The cargo space of a hospital robot is wiped daily with disinfectant, and this part is its wall opposite the door. The two side walls, of 0.76 mm stainless sheet, stand with their outer faces 547.5 mm apart and end 268 mm from the cabinet's middle plane; deck and roof lie 710 mm apart, and the cabinet's outer skin begins 278.1 mm from the same plane. Boxes are pushed against it by hand, it must join both side walls without an edge that catches a cloth, and 200 are needed each year.

Disinfectant decides the material: 304 stainless, passivated after welding, has no coating to wear through. The sheet is 0.76 mm, like the side walls, which suits spot welding.

It is laser-cut and folded into a shallow channel, 710 mm high to fill the space from deck to roof. Its inner face lies 269 mm from the middle plane, which leaves over 8 mm to the outer skin. Two 15 mm flanges turn toward the door and lap the side walls on the outside, so their cut edges lie out of reach of cloth and hands. The side walls end 1 mm short of the back, clear of its 1 mm bend radius. That leaves a groove in each rear corner, 1 mm wide and 0.76 mm deep. Left open, it misses the brief, as the side wall's cut edge can catch a cloth there and disinfectant stays behind. After passivation both grooves are therefore filled over their full height with neutral-cure silicone, smoothed flush with the side walls, which covers the cut edges.

The large flat sheet will give a good deal when a box is pushed against it; the welded flanges stiffen only its upright edges, and nothing holds the top and bottom ones. Taken as a strip 710 mm high, with I = 710 x 0.76³ / 12 = 26 mm⁴, and kept from turning at both upright edges, which the thin side walls let draw in by the 0.2 mm each that this takes, it bows 50 x 547.5³ / (192 x 193,000 x 26) = 8.5 mm under a push of 50 N, so it meets the outer skin. It springs back, as the bending stress is only about 50 N/mm² against a yield strength of over 200, but it will knock on the skin. A strip of soft foam 8 mm thick and 50 mm wide, bonded upright along the middle of its rear face from the top edge to the bottom one, prevents that and doesn't press the sheet inward. The model below is the folded sheet alone; this strip and the silicone in the grooves are added once the liner is welded and passivated.

The model, in FreeCAD:

```python
"""Liner back. Its flanges lap the sides, and silicone fills the grooves at the sides' ends."""

import FreeCAD as App
import Part
from FreeCAD import Vector

POST_L = 710
LINER_T, LINER_R, LINER_Y, LINER_BACK, LINER_FLANGE = 0.76, 1, 273, -269, 15


def rounded_block(x, y, r):
    """Block from x to the flanges' ends, y to each side, with its upright edges at x rounded to r."""
    block = Part.makeBox(LINER_BACK + LINER_FLANGE - x, 2 * y, POST_L, Vector(x, -y, -POST_L / 2))
    edges = [e for e in block.Edges
             if abs(e.CenterOfMass.x - x) < 0.01 and abs(e.CenterOfMass.z) < 0.01 and e.BoundBox.ZLength > POST_L / 2]
    return block.makeFillet(r, edges)


outer = rounded_block(LINER_BACK - LINER_T, LINER_Y + 2 * LINER_T, LINER_R + LINER_T)
inner = rounded_block(LINER_BACK, LINER_Y + LINER_T, LINER_R)
back = outer.cut(inner)

result = back
Part.show(result)
```
